Corner post for the upper frame of a glazed cabinet. Take the deck's top as zero. The post stands on the deck, which is 15 mm thick, and an M8 screw from below reaches 20 mm into it. The roof lies at 1,278.5 mm.

Three long rails meet one face, with their axes at 88, 1,150 and 1,258.5 mm. Three side rails meet the neighbouring face at 68, 1,130 and 1,238.5 mm. All rails are 40 mm square and have an M8 thread, 22 mm deep, in the middle of each end. Covers later close the corner from outside, so screws may be reached from there during assembly, but no head may stand out.

Each post carries about 700 N of frame and skin; the panels brace the frame against racking. This hand is used at two opposite corners, so 40 a year.

Slotted 40 x 40 profile in 6063-T6 matches the rails and needs only sawing, to 1,278.5 mm, drilling and tapping. Its core takes the M8 foot thread, 22 mm deep.

Each rail is held by one screw through the post into its end. A 9 mm hole goes right across, with a 14.5 mm counterbore 12.5 mm deep from the outer side. The head then bears on the solid core, 7.5 mm from the axis, and not on the 3 mm slot lips, which would bend. It also disappears below the face.

The two sets of holes cross the same core, but the side rails lie 20 mm lower, so 11 mm stays between the edges of neighbouring holes. At a drilled height over 500 mm² of section remains: 700 N gives 1.4 MPa.

The model, in FreeCAD:

```python
"""Post. The screws of the long rails come from +x, those of the side rails from +y, or from -y in the mirrored post."""

import FreeCAD as App
import Part
from FreeCAD import Vector

CLEAR = {3: 3.4, 4: 4.5, 5: 5.5, 6: 6.6, 8: 9, 10: 11}
COUNTERBORE = {4: 7.8, 5: 9.5, 6: 11, 8: 14.5}
HEIGHT = 2000
WAIST_Z = 720
SHEET = 1.5
ROOF_Z = HEIGHT - SHEET
PROFILE = 40
PROFILE_R = 3
SLOT = 8.2
SLOT_LIP = 3
CORE_HOLE = 6.8
END_THREAD = 22
SLOT_ROOM = ((11, 17), (11, 14), (5, 7.5))  # half widths, and distances from the profile's middle
VOID, VOID_AT = 5, 15.5
CORE_FACE = SLOT_ROOM[-1][1]  # the heads of the frame's screws bear on the core
RAIL_Z = (808, 1870, ROOF_Z - PROFILE / 2)
SIDE_RAIL_Z = tuple(z - PROFILE / 2 for z in RAIL_Z)  # lower, so that their screws pass the others in the posts
X, Y, Z = Vector(1, 0, 0), Vector(0, 1, 0), Vector(0, 0, 1)


def holes(shape, points, normal, d, depth):
    """Holes into the face that looks along normal. A tapped through hole is drawn at its major diameter."""
    return shape.cut([Part.makeCylinder(d / 2, depth, Vector(*p), normal * -1) for p in points])


def counterbored(shape, points, normal, d, depth, sunk):
    shape = holes(shape, points, normal, CLEAR[d], depth)
    return holes(shape, points, normal, COUNTERBORE[d], sunk)


def profile_bar(length):
    half = [(SLOT / 2, PROFILE / 2), (SLOT / 2, PROFILE / 2 - SLOT_LIP), *SLOT_ROOM]
    bar = Part.makeBox(PROFILE, PROFILE, length, Vector(-PROFILE / 2, -PROFILE / 2, 0))
    bar = bar.makeFillet(PROFILE_R, [e for e in bar.Edges if e.BoundBox.ZLength > length / 2])

    points = [Vector(-a, b, 0) for a, b in half] + [Vector(a, b, 0) for a, b in half[::-1]]
    slot = Part.Face(Part.makePolygon(points + points[:1])).extrude(Z * length)
    slots = [slot.rotated(Vector(0, 0, 0), Z, angle) for angle in (0, 90, 180, 270)]
    voids = [
        Part.makeBox(VOID, VOID, length, Vector(x - VOID / 2, y - VOID / 2, 0))
        for x in (-VOID_AT, VOID_AT)
        for y in (-VOID_AT, VOID_AT)
    ]
    core = Part.makeCylinder(CORE_HOLE / 2, length)
    return bar.cut(slots + voids + [core])


hand = 1

sunk = PROFILE / 2 - CORE_FACE
post = profile_bar(ROOF_Z - WAIST_Z)
post = holes(post, [(0, 0, 0)], Z * -1, 8, END_THREAD)
post = counterbored(post, [(PROFILE / 2, 0, z - WAIST_Z) for z in RAIL_Z], X, 8, PROFILE, sunk)
post = counterbored(post, [(0, hand * PROFILE / 2, z - WAIST_Z) for z in SIDE_RAIL_Z], Y * hand, 8, PROFILE, sunk)

result = post.removeSplitter()
Part.show(result)
```
